The job is the wall round a mower's cutting chamber. It hangs under a flat steel deck plate and keeps blades and stones in, while tall growth must get in at the front. One per machine, 300 a year.

Datum: the cutter's axis and the plate's underside. The blades sweep 550 mm; they lie 70 to 76 mm down, and their bolts' heads reach 79.3. Behind the axis the plate reaches at least 295 mm from it. In front its edge follows a radius of 295 mm about a point 45 mm ahead.

Seven rubber flaps cover the front half from outside and hang to 94 mm down. They are held by 14 M5 screws, evenly spaced round the half circle, 12 mm down. Growth folds the flaps inward, and they must not reach the blades. Expect stones, wet clippings and kerbs.

The wall stays at least 4 mm inside the plate's edge, which leaves room for the weld: two half rounds of 291 mm radius with 45 mm straights between. One strip of 3 mm S235 does this, laser-cut flat, rolled and welded shut at a single seam. Inside, the blade tips keep 13 mm.

It is 82 mm deep, so it covers the blades and also the bolt heads.

At the front that depth would hold the growth out, so the strip is notched behind the flaps. A flap folds about the notch's edge, so the band left above sets how far it swings in. Over the middle 77° the blades are farthest away and 26 mm remain. The free 68 mm of flap then reach about 52 mm inward at blade height, just short of the tips. Further round, out to 129° in all, the blades come closer and 52 mm remain.

The 14 screw holes are 5.5 mm and drilled after rolling, so that they stay round.

The part in FreeCAD (millimetres):

```python
"""Deck skirt. The origin lies on the deck plate's underside, 45 ahead of the cutter's axis; the front is at -Y, and Z points up."""

import math
import FreeCAD as App
import Part
from FreeCAD import Vector

EDGE_BREAK = 0.3  # brushed onto the cut edges of sheet that a hand meets
CLEAR = {3: 3.4, 4: 4.5, 5: 5.5, 6: 6.6, 8: 9, 10: 11}  # ISO 273 medium holes
DECK_TOP = 140
DECK_T = 4
DECK_R = 295
DECK_FRONT_Y = -140
ENGINE_Y = -95
DECK_LOW = DECK_TOP - DECK_T
SKIRT_R, SKIRT_T, SKIRT_H, SEAM = 291, 3, 82, 0.6  # the skirt ends 6 below the blades; it mulches, and the clippings fall out under it
FLAPS = 7
FLAP_SCREW_Z = 124
FLAP_ANGLES = [180 + (k + 0.5) * 180 / FLAPS for k in range(FLAPS)]
FLAP_SCREWS = [middle + way * 45 / FLAPS for middle in FLAP_ANGLES for way in (-1, 1)]
INTAKE = ((3 * 180 / FLAPS, 26), (5 * 180 / FLAPS, 52))  # behind the flaps the skirt is cut back: arc, and the band that is left, which keeps a folded flap off the blades


def rod(d, start, end):
    way = end - start
    return Part.makeCylinder(d / 2, way.Length, start, way)


def radial(angle, r):
    return r * math.cos(math.radians(angle)), r * math.sin(math.radians(angle))


def slot(r, straight, height):
    """A slot-shaped block along Y, from z = 0 down."""
    outline = Part.Wire([
        Part.Arc(Vector(-r, 0, 0), Vector(0, -r, 0), Vector(r, 0, 0)).toShape(),
        Part.LineSegment(Vector(r, 0, 0), Vector(r, straight, 0)).toShape(),
        Part.Arc(Vector(r, straight, 0), Vector(0, straight + r, 0), Vector(-r, straight, 0)).toShape(),
        Part.LineSegment(Vector(-r, straight, 0), Vector(-r, 0, 0)).toShape(),
    ])
    return Part.Face(outline).extrude(Vector(0, 0, -height))


def make_deck_skirt():
    straight = ENGINE_Y - DECK_FRONT_Y
    skirt = slot(SKIRT_R, straight, SKIRT_H).cut(slot(SKIRT_R - SKIRT_T, straight, SKIRT_H))
    skirt = skirt.cut(Part.makeBox(DECK_R, SEAM, SKIRT_H, Vector(-DECK_R, (straight - SEAM) / 2, -SKIRT_H)))
    for arc, left in INTAKE:
        sector = Part.makeCylinder(SKIRT_R + SKIRT_T, SKIRT_H - left, Vector(0, 0, -SKIRT_H), Vector(0, 0, 1), arc)
        sector.rotate(Vector(0, 0, 0), Vector(0, 0, 1), 270 - arc / 2)
        skirt = skirt.cut(sector)

    # the cut outline on both faces: not the edges across the sheet, nor the upright ones where flat runs into round
    outline = []
    for edge in skirt.Edges:
        across = abs(edge.Length - SKIRT_T) < 0.01
        y = edge.CenterOfMass.y
        smooth = edge.BoundBox.ZLength > 1 and min(abs(y), abs(y - straight)) < 0.01
        if not across and not smooth:
            outline.append(edge)
    skirt = skirt.makeChamfer(EDGE_BREAK, outline)

    z = FLAP_SCREW_Z - DECK_LOW
    for angle in FLAP_SCREWS:
        skirt = skirt.cut(rod(CLEAR[5], Vector(*radial(angle, SKIRT_R - 5), z), Vector(*radial(angle, SKIRT_R + 1), z)))
    return skirt


result = make_deck_skirt()
Part.show(result)
```
